This is the front skin of a reception robot's chest and shoulder, 100 a year, set in a surrounding frame whose rebate is 345 mm wide. From the touch screen's middle, the screen measures 312 × 192 × 30 mm, of which the rear 4 mm are a mounting pad of 114 × 114 mm, has VESA 100 holes and leads leaving 60 mm to each side and 84 mm down, and takes a 0.5 mm tape and a 342 × 216 mm mask in front that should lie on the skin; its 30 N touch load must pass straight back to the body, which has M4 threads on 150 × 128 mm. A camera ring with a 17 mm shank sits 128 mm up, with 9 mm microphone ports 33 and 63 mm to each side, and a neck needs an opening of 142 × 50 mm in the shoulder, with its middle 116 mm behind the skin's face.

The skin is open at the back, bends once and has one deep recess, so it is vacuum formed from ABS over a single plug. The wall is 3 mm, and the part is 342 mm wide, 1.5 mm clear of the frame on each side.

The recess is 30.5 mm deep from the face: the screen's 30 mm plus the tape. The mask then lies on the skin. Its floor rests on the body, so a touch presses through to the body and doesn't bend the skin. Sides with 5° of draft release the plug, and the recess narrows from 322 to about 316 mm, still some 2 mm wider than the screen on each side. Radii of 4 mm at the floor and 6 mm at the rim lessen the thinning at the corners, but the recess has 1.4 times the area of its mouth, so its wall averages only some 2 mm where the face has 3 mm. The plug sets the back of the skin, so the recess comes out about 1 mm deeper than drawn, and the tape would miss the mask. Shims between the floor and the screen's pad, matched to the first skins, must make up the difference.

Forming can't give sharp openings. The 270 × 20 mm slot for the leads, the neck's opening and the edges are routed, and the screw, camera and microphone holes drilled in a jig. Four more holes in the recess's corners take no screw: they open beside the body, which is 296 mm wide, and vent the recess.

The face is flat only up to 128 mm above the screen's middle, where the bend begins. The camera ring's 19 mm rim therefore stands about 0.6 mm off the skin at its top, and the microphone ports' rims up to 0.3 mm. They are therefore bedded in a gap-filling adhesive, as a thin film would leave the gap open at the top. The model still lacks the shims.

The model, in CadQuery:

```python
"""Chest panel."""

import math
import cadquery as cq


def sin(degrees):
    return math.sin(math.radians(degrees))


def cos(degrees):
    return math.cos(math.radians(degrees))


def tan(degrees):
    return math.tan(math.radians(degrees))


def grid(width, height, x=0, y=0):
    """The four corners of a rectangle about x, y."""
    return [(x + i * width / 2, y + j * height / 2) for j in SIDES for i in SIDES]


def leaning(origin, lean):
    """A plane that faces the visitor and leans back: x across, y up its slope, z out of it."""
    return cq.Plane(origin=origin, xDir=(1, 0, 0), normal=(0, -cos(lean), sin(lean)))


SIDES = (-1, 1)
FLOOR_FILLET, RIM_FILLET = 4, 6  # of formed recesses
FAR = 700  # longer than any piece is wide
CHEST_LEAN, SHOULDER_SLOPE = 12, 3
CHEST = leaning((0, -168, 862), CHEST_LEAN)  # about the middle of the screen
SHOULDER = leaning((0, 0, 1041), 90 - SHOULDER_SLOPE)
SLAB_W = 396
SLAB_T = 35
SLAB_BEND_R = 72
CROWN = 7
PANEL_W, PANEL_DROP, PANEL_SINK, PANEL_WALL = 342, 249, 1.5, 3
RECESS_W, RECESS_H, RECESS_R, RECESS_DRAFT = 322, 204, 10, 5  # narrower than the mask, to leave the surrounding frame a ledge behind the skin
CHEST_SLOT, CHEST_SLOT_V = (270, 20), -84
CHEST_SCREWS, RECESS_CORNERS = grid(150, 128), grid(296, 176)
CHEST_VESA = grid(100, 100)  # VESA MIS-D 100
SENSOR_V, MIC_X = 128, (-63, -33, 33, 63)
MIC_RING, CAMERA_RING = (11, 9, 6), (19, 17, 14)  # rim, shank, bore
NECK_R = 6
NECK_HOLE = (142, 50)
NECK_HOLE_Y = -8
CLEAR = {3: 3.4, 4: 4.5, 5: 5.5, 6: 6.6}  # ISO 273 clearance holes


def plan(width, height, radius):
    """A rounded rectangle."""
    return cq.Sketch().rect(width, height).vertices().fillet(radius)


def slab_face(depth):
    """All that lies behind the chest's face and under the crowned shoulder, by depth or more, in the chest's own frame."""
    radius = (PANEL_W / 2) ** 2 / (2 * CROWN)
    side = (SLAB_W + SLAB_T) / 2
    bottom = -FAR / 3 - FAR / 2
    shoulder = CROWN - radius + math.sqrt((radius - depth) ** 2 - side**2)
    back = cq.Plane(origin=SHOULDER.toWorldCoords((0, FAR / 3, 0)), xDir=(1, 0, 0), normal=SHOULDER.yDir * -1)
    block = (
        cq.Workplane(back)
        .moveTo(-side, bottom)
        .lineTo(side, bottom)
        .lineTo(side, shoulder)
        .threePointArc((0, CROWN - depth), (-side, shoulder))
        .close()
        .extrude(FAR)
    )
    front = cq.Workplane("XY", origin=(0, 0, -depth)).rect(4 * FAR, 4 * FAR).extrude(FAR)
    return (
        cq.Workplane(obj=block.val().moved(CHEST.location.inverse))
        .cut(front)
        .faces(">Z")
        .edges(">Y")
        .fillet(SLAB_BEND_R - depth)
    )


def pocket(size, radius, depth, draft):
    """A drafted pocket below the XY plane; it reaches 5 above it."""
    def level(z):
        grow = z * tan(draft)
        return plan(size[0] + 2 * grow, size[1] + 2 * grow, radius + grow).moved(cq.Location((0, 0, z)))

    return cq.Workplane("XY").placeSketch(level(-depth), level(5)).loft(ruled=True)


def panel_form(inset=0):
    """The chest panel's face with the screen's recess, in the chest's own frame."""
    recess = (
        pocket((RECESS_W + 2 * inset, RECESS_H + 2 * inset), RECESS_R + inset, SLAB_T - PANEL_WALL + inset, RECESS_DRAFT)
        .faces("<Z")
        .edges()
        .fillet(FLOOR_FILLET + inset)
    )
    x, y = RECESS_W / 2 + 10, RECESS_H / 2 + 10
    rim = cq.selectors.BoxSelector((-x, -y, -SLAB_T), (x, y, SLAB_T))
    return slab_face(PANEL_SINK + inset).cut(recess).faces(">Z").edges(rim).fillet(RIM_FILLET - inset)


def pierce(level, points, diameter, depth, above=2):
    """Holes along z, from a little above a level to depth below it."""
    return (
        cq.Workplane("XY", origin=(0, 0, level + above))
        .pushPoints(points)
        .circle(diameter / 2)
        .extrude(-(depth + above))
    )


PANEL_DEPTH = 238
NECK_OPENING = cq.Plane(
    origin=CHEST.toLocalCoords(SHOULDER.toWorldCoords((0, NECK_HOLE_Y, CROWN - PANEL_SINK))),
    xDir=(1, 0, 0),
    normal=(0, 1, 0),
)


def panel_holes():
    floor, face = PANEL_WALL - SLAB_T, -PANEL_SINK
    return [
        (floor, CHEST_SCREWS + CHEST_VESA + RECESS_CORNERS, CLEAR[4], PANEL_WALL + 3),
        (face, [(x, SENSOR_V) for x in MIC_X], MIC_RING[1] + 0.1, PANEL_WALL + 4),
        (face, [(0, SENSOR_V)], CAMERA_RING[1] + 0.1, PANEL_WALL + 4),
    ]


def make_chest_panel():
    """The origin is at the screen's middle, 1.5 ahead of the skin's face; x runs across, y up the chest and z out of it. The face below the bend is flat; the rims of camera ring and microphone ports reach past it and are bedded in gap-filling adhesive"""
    bounds = cq.Workplane("XY", origin=(0, -PANEL_DROP, -PANEL_DEPTH)).box(
        PANEL_W, FAR, PANEL_DEPTH, centered=(True, False, False)
    )
    slot = (
        cq.Workplane("XY", origin=(0, CHEST_SLOT_V, PANEL_WALL + 1 - SLAB_T))
        .placeSketch(plan(*CHEST_SLOT, 4))
        .extrude(-PANEL_WALL - 2)
    )
    neck = cq.Workplane(NECK_OPENING).placeSketch(plan(*NECK_HOLE, NECK_R)).extrude(16, both=True)
    panel = panel_form().intersect(bounds).cut(panel_form(PANEL_WALL)).cut(slot).cut(neck)
    for hole in panel_holes():
        panel = panel.cut(pierce(*hole))
    return panel


result = make_chest_panel()
```
